A wedge lock grips a 3.2 mm keel between four upright steel rollers in a tub. The cage carries the rollers 3 mm backward to lock and forward to release. Zero is the tub's rear inner wall, its floor and its centre line.

The tub is 9 mm deep. Its half width is 7.3 mm up to x 8.7, grows at 7° to 9 mm at x 22.6, and stays so to a front wall at x 41.5, which has a gate 7.4 mm wide. The tub's upright corners have 1.6 mm radii, the floor's edges 1 mm, and the floor has a drain from x 29.5 to 38.5. Released, two 6 × 8 mm rollers stand at x 14.5, y ±4.62, and two 7 × 7 mm ones at x 22.7, y ±5.12. The keel's underside is 1.3 mm above the floor. The keel hangs from the nut carriage, whose flat underside runs 0.3 mm above the tub, always over part of the rear rollers but not always over the front ones. Return springs of 2.9 mm inside diameter push from the rear wall at y ±4.3, height 4.2. A plunger pushes at x 41.5, y ±2 to ±3.1, with 4 N for the stroke, then with 0.95 N until the rollers bite; the springs push back with 0.8 N there. Grease and dust are present; 50 a year.

The cage only places the rollers; the wedge force passes through them from keel to tub. With 4 N to move it, and 0.15 N to spare until the bite, low friction and weight decide, so it is milled from acetal plate.

A lane 4.2 mm wide lets the keel pass. Each roller has a pocket with 0.1 mm of play, open outward to the ramp. Toward the lane the pocket narrows, so the roller can touch the keel but not fall into its way. Over the shorter front rollers a lip reaches inward by 1.6 mm and keeps them down. The rear pockets are open at the top for loading; the nut carriage keeps their rollers down.

The rear part is 12.4 mm wide and stays clear of the ramps through the stroke. The front part fills the tub to 0.1 mm a side and keeps the cage square; its lower edges are chamfered by 1 mm for the tub's radii. With 0.7 mm they would cut into these radii by 0.02 mm at the sides and 0.05 mm at the front wall. As the chamfer is as high as the lane's floor is thick, this floor ends 0.3 mm short of the cage's front, where it is still 0.3 mm thick, and not in a knife edge. Two pins, 2.6 × 4.5 mm, hold the return springs in line. The 1 mm floor is slotted above the tub's drain.

The part in CadQuery (millimetres):

```python
"""Roller cage. Each roller stands in a pocket that is open toward the ramp, and whose lips keep it out of the keel's lane.

The origin lies 10.5 mm ahead of the tub's rear inner wall and 1.4 mm above its floor, on the centre line.
"""

import math
import cadquery as cq

KEEL_Y = 1.6
TUB_FRONT = 31
TUB_FLOOR = -1.4
TUB_WINDOW = (19, 28, 3.5)  # back, front, half width of the tub's drain
TUB_CORNER = 1.6
WEDGES = [(6, 8), (7, 7)]  # diameter and length of the rear and the front pair of rollers, which share one ramp a side
WEDGE_X, WEDGE_ANGLE, LOCK_STROKE = 1, 7, 3  # the rear pair bites at WEDGE_X; the rollers run greased and need a friction of 0.06
WEDGE_PLAY = 0.02
TUB_WIDE = 9
CAGE_Y, CAGE_IN, CAGE_BASE, CAGE_TOP, CAGE_POST, CAGE_PIN = 6.2, 2.1, 1, 7.6, 1.5, (2.6, 4.5)
CAGE_LIP = 1.6  # it reaches over the front rollers, which the nut carriage doesn't always cover
CAGE_PLAY, CAGE_GUIDE, CAGE_CHAMFER = 0.1, 18, 1  # from CAGE_GUIDE forward the cage fills the tub, which keeps it square; the chamfer clears the 1 mm radii of the tub's floor
CAGE_SPRING_Y = 4.3
CAGE_SPRING_Z = 2.8

WEDGE_PLACES = [(WEDGE_X + LOCK_STROKE + (d - WEDGES[0][0]) / 2 / math.tan(math.radians(WEDGE_ANGLE / 2)), KEEL_Y + WEDGE_PLAY + d / 2) for d, _ in WEDGES]
CAGE_BACK = WEDGE_PLACES[0][0] - WEDGES[0][0] / 2 - CAGE_PLAY - CAGE_POST

base, wide = TUB_FLOOR + CAGE_BASE, TUB_WIDE - CAGE_PLAY

cage_outline = [
    (CAGE_BACK, CAGE_Y), (CAGE_GUIDE, CAGE_Y), (CAGE_GUIDE, wide), (TUB_FRONT, wide),
    (TUB_FRONT, -wide), (CAGE_GUIDE, -wide), (CAGE_GUIDE, -CAGE_Y), (CAGE_BACK, -CAGE_Y),
]
inner_corners = cq.selectors.BoxSelector(
    (CAGE_GUIDE - 1, -CAGE_Y - 1, TUB_FLOOR), (CAGE_GUIDE + 1, CAGE_Y + 1, CAGE_TOP)
)
cage = (
    cq.Workplane("XY", origin=(0, 0, TUB_FLOOR))
    .polyline(cage_outline).close()
    .extrude(CAGE_TOP - TUB_FLOOR)
    .edges("|Z").edges(">X").fillet(TUB_CORNER + 0.4)
    .edges("|Z").edges(inner_corners).fillet(TUB_CORNER)
    .faces("<Z").edges().filter(lambda e: e.Center().x > CAGE_GUIDE + 1).chamfer(CAGE_CHAMFER)
)

# the chamfer would leave the lane's floor a knife edge here
cage = cage.cut(
    cq.Workplane("XY", origin=(TUB_FRONT - 0.3, 0, TUB_FLOOR))
    .box(0.3, 2 * CAGE_IN, CAGE_TOP - TUB_FLOOR, centered=(False, True, False))
)
cage = cage.cut(
    cq.Workplane("XY", origin=(CAGE_BACK, 0, base))
    .box(TUB_FRONT - CAGE_BACK, 2 * CAGE_IN, CAGE_TOP - base, centered=(False, True, False))
)
cage = cage.cut(
    cq.Workplane("XY", origin=((TUB_WINDOW[0] + TUB_WINDOW[1]) / 2, 0, TUB_FLOOR))
    .slot2D(TUB_WINDOW[1] - TUB_WINDOW[0], 2 * CAGE_IN)
    .extrude(CAGE_BASE)
)

for side in (1, -1):
    for (d, length), (x, y) in zip(WEDGES, WEDGE_PLACES):
        for r, height in ((d / 2 + CAGE_PLAY, length + 2 * CAGE_PLAY), (d / 2 + CAGE_PLAY - CAGE_LIP, CAGE_TOP - base)):
            pocket = (
                cq.Workplane("XY", origin=(0, 0, base))
                .moveTo(x - r, side * wide)
                .lineTo(x - r, side * y)
                .threePointArc((x, side * (y - r)), (x + r, side * y))
                .lineTo(x + r, side * wide)
                .close()
                .extrude(height)
            )
            cage = cage.cut(pocket)

# each pin keeps its spring in line
pins = (
    cq.Workplane("YZ", origin=(CAGE_BACK, 0, CAGE_SPRING_Z))
    .pushPoints([(CAGE_SPRING_Y, 0), (-CAGE_SPRING_Y, 0)])
    .circle(CAGE_PIN[0] / 2)
    .extrude(-CAGE_PIN[1])
)

result = cage.union(pins)
```
